- Holds the outer ring of a motor's locating bearing against its shoulder. Thrust is 80 N, either way, at 3,040 rpm.
- Measured from the bearing's rear face, plus toward the armature:
  - bearing outer ring: 28 mm outside, about 23 mm inside;
  - shield recess: 45.2 mm across, floor at -0.2, rim at +3;
  - threads in that floor: three M3, 5.6 mm deep, on a 36 mm circle, 120 degrees apart, for M3 x 8 screws;
  - shaft collar: 16 mm, turning;
  - winding heads: turning at +4.8.
- Warm, dry, some carbon dust.
- One per motor, 400 a year.

Only 4.8 mm separates the bearing from the turning winding, so little may stand above the recess. A 3 mm plate with countersunk screws ends flush with the rim and leaves 1.8 mm of air. Ordinary M3 cap heads, 3 mm high, would reach +6 and hit the winding.

The recess floor lies 0.2 mm below the bearing's face. The plate therefore bears on the ring first, and the screws really clamp it.

The 24 mm bore covers the outer ring by 2 mm and stays 4 mm clear of the shaft collar. The outside is 45 mm, a loose fit in the recess. The countersinks are 6.8 mm across and leave 1.1 mm to the rim.

At 80 N each screw sees under 30 N, so strength decides nothing. C45 bar is turned, parted, faced and drilled.

The part in OpenSCAD (millimetres):

```openscad
// Bearing retainer.

$fn = 96;

EDGE = 0.3; // broken edge
CLEAR = 3.4; // M3
FLAT_HEAD_SINK = 6.8;
RETAINER_D = 45;
RETAINER_BORE = 24;
RETAINER_T = 3;
RETAINER_PCD = 36;
RETAINER_ANGLES = [60, 180, 300];

eps = 0.01;

// The half section that a ring is revolved from.
module ring_section(bore, d, length) {
    polygon([
        [bore / 2 + EDGE, 0],
        [d / 2 - EDGE, 0],
        [d / 2, EDGE],
        [d / 2, length - EDGE],
        [d / 2 - EDGE, length],
        [bore / 2 + EDGE, length],
        [bore / 2, length - EDGE],
        [bore / 2, EDGE]
    ]);
}

// Places on a bolt circle, at height z.
module bolt_circle(pcd, angles, z) {
    for (a = angles)
        translate([pcd / 2 * cos(a), pcd / 2 * sin(a), z])
            children();
}

// Through hole with a 90 degree countersink, down from z = 0.
module countersink_hole(d, sink_d, depth) {
    translate([0, 0, -depth - eps])
        cylinder(h = depth + 2 * eps, d = d);
    translate([0, 0, -sink_d / 2])
        cylinder(h = sink_d / 2 + eps, r1 = 0, r2 = sink_d / 2 + eps);
}

module retainer() {
    difference() {
        rotate_extrude()
            ring_section(RETAINER_BORE, RETAINER_D, RETAINER_T);
        bolt_circle(RETAINER_PCD, RETAINER_ANGLES, RETAINER_T)
            countersink_hole(CLEAR, FLAT_HEAD_SINK, RETAINER_T);
    }
}

retainer();
```
